- Job: pass a crank's motion to the tail of a robot's upper arm, as one long side of a parallelogram.
- The pivots are parallel and 1,280 mm apart. That distance must match the arm beside the rod.
- Each end sits in a fork with an 84 mm gap and turns on a sealed roller bearing, 50 x 90 x 28 mm, in the middle of that gap.
- Peak load: 58 kN, pushing or pulling.
- If the linkage overruns either way, a 50 mm buffer strikes the rod about 165 mm from one pivot or the other, square to both the rod and the pivots.
- Indoors with occasional spray.
- Annual quantity: 300.

Push and pull alone would allow a slender bar, but the buffer's sideways blow asks for depth in the linkage's plane. I cast a solid beam in ductile iron, with both eyes in one piece. At 300 a year this replaces welding and straightening.

The beam is 114 mm deep and 44 mm thick at mid-length. Toward the eyes it becomes 96 x 60 mm. Where the buffer strikes, it is about 103 x 54 mm. Taking 600,000 mm⁴ in its weak direction, it buckles near 610 kN, far above 58 kN. The iron beside each bearing carries 58,000 / (2 × 21 × 72) = 19 MPa.

The eyes are 72 mm wide, which leaves 6 mm on each side in the fork. Each bearing goes in from one face against a shoulder, and a circlip holds it. Both seats are bored in one set-up, so their distance doesn't depend on re-clamping.

The model, in CadQuery:

```python
"""Drive rod."""

import math
import cadquery as cq

LOWER_LENGTH = 1280
DRAFT, STOCK, LEAD_IN = 1.5, 4, 1
SEAT_BEVEL = STOCK + 1  # cast round a seat, so that facing it leaves no square edge

ROD_BEARING = (50, 90, 28)
ROD_HALF, ROD_EYE_R = 36, 66
ROD_ROWS = [(30, -48, 48, -30, 30, 14), (335, -55, 55, -24, 24, 15), (640, -57, 57, -22, 22, 15), (945, -55, 55, -24, 24, 15), (1250, -48, 48, -30, 30, 14)]
ROD_ENDS = [(0, 0, 0), (0, 0, LOWER_LENGTH)]
ROD_PAD, ROD_PAD_FACE = (36, 50, 6), 32  # width, length and corner radius
CIRCLIP_GROOVE, CIRCLIP_SLOT = 93.5, 3.15


def beam_section(station, u0, u1, y0, y1, bevel):
    """An eight-sided section with soft corners and the parting's ridge in the middle."""
    mid, lean = (y0 + y1) / 2, (y1 - y0) / 2 * math.tan(math.radians(2 * DRAFT))
    corners = [
        (u0, mid),
        (u0 + lean, y0 + bevel),
        (u0 + lean + bevel, y0),
        (u1 - lean - bevel, y0),
        (u1 - lean, y0 + bevel),
        (u1, mid),
        (u1 - lean, y1 - bevel),
        (u1 - lean - bevel, y1),
        (u0 + lean + bevel, y1),
        (u0 + lean, y1 - bevel),
        (u0, mid),
    ]
    section = cq.Sketch().polygon(corners).vertices("not(<X or >X)").fillet(0.8 * bevel)
    return section.reset().moved(cq.Location(cq.Vector(0, 0, station)))


def turned(profile):
    """A half section (radius, y), turned about y."""
    return cq.Workplane("XY").polyline(profile).close().revolve(360, (0, 0, 0), (0, 1, 0))


rod = cq.Workplane("XY").placeSketch(*[beam_section(*row) for row in ROD_ROWS]).loft()

# pad on both sides of the beam
pad_width, pad_length, pad_corner = ROD_PAD
pad = (
    cq.Workplane("XZ", origin=(0, 0, 120))
    .placeSketch(cq.Sketch().rect(pad_width, pad_length).vertices().fillet(pad_corner).reset())
    .extrude(ROD_PAD_FACE, taper=DRAFT)
    .faces("<Y")
    .edges()
    .fillet(1.5)
)
rod = rod.union(pad).union(pad.mirror("XZ"))

# eyes, drafted both ways from the parting, with the seat faced at +Y
slope = math.tan(math.radians(DRAFT))
bevel_y = ROD_HALF + STOCK - SEAT_BEVEL
bevel_r = ROD_EYE_R - bevel_y * slope
eye = (
    turned(
        [
            (0, -ROD_HALF),
            (ROD_EYE_R - ROD_HALF * slope, -ROD_HALF),
            (ROD_EYE_R, 0),
            (bevel_r, bevel_y),
            (bevel_r - (ROD_HALF - bevel_y), ROD_HALF),
            (0, ROD_HALF),
        ]
    )
    .faces("<Y")
    .edges()
    .fillet(4)
)

# a bearing's seat between a shoulder and a circlip, in the middle of an eye
_, outside, width = ROD_BEARING
seat_r, groove_r = outside / 2, CIRCLIP_GROOVE / 2
bore = turned(
    [
        (0, -50),
        (seat_r - STOCK, -50),
        (seat_r - STOCK, -width / 2),
        (seat_r, -width / 2),
        (seat_r, width / 2),
        (groove_r, width / 2),
        (groove_r, width / 2 + CIRCLIP_SLOT),
        (seat_r, width / 2 + CIRCLIP_SLOT),
        (seat_r, ROD_HALF - LEAD_IN),
        (seat_r + LEAD_IN, ROD_HALF),
        (seat_r + LEAD_IN, ROD_HALF + 1),
        (0, ROD_HALF + 1),
    ]
)

for at in ROD_ENDS:
    rod = rod.union(eye.translate(at))
for at in ROD_ENDS:
    rod = rod.cut(bore.translate(at))

# Holes by which a casting is screwed to the machine's plate
tooling = (
    cq.Workplane("XZ")
    .pushPoints([(0, 200), (0, LOWER_LENGTH - 200)])
    .circle(8 / 2)
    .extrude(29, both=True)
)

result = rod.cut(tooling)
```
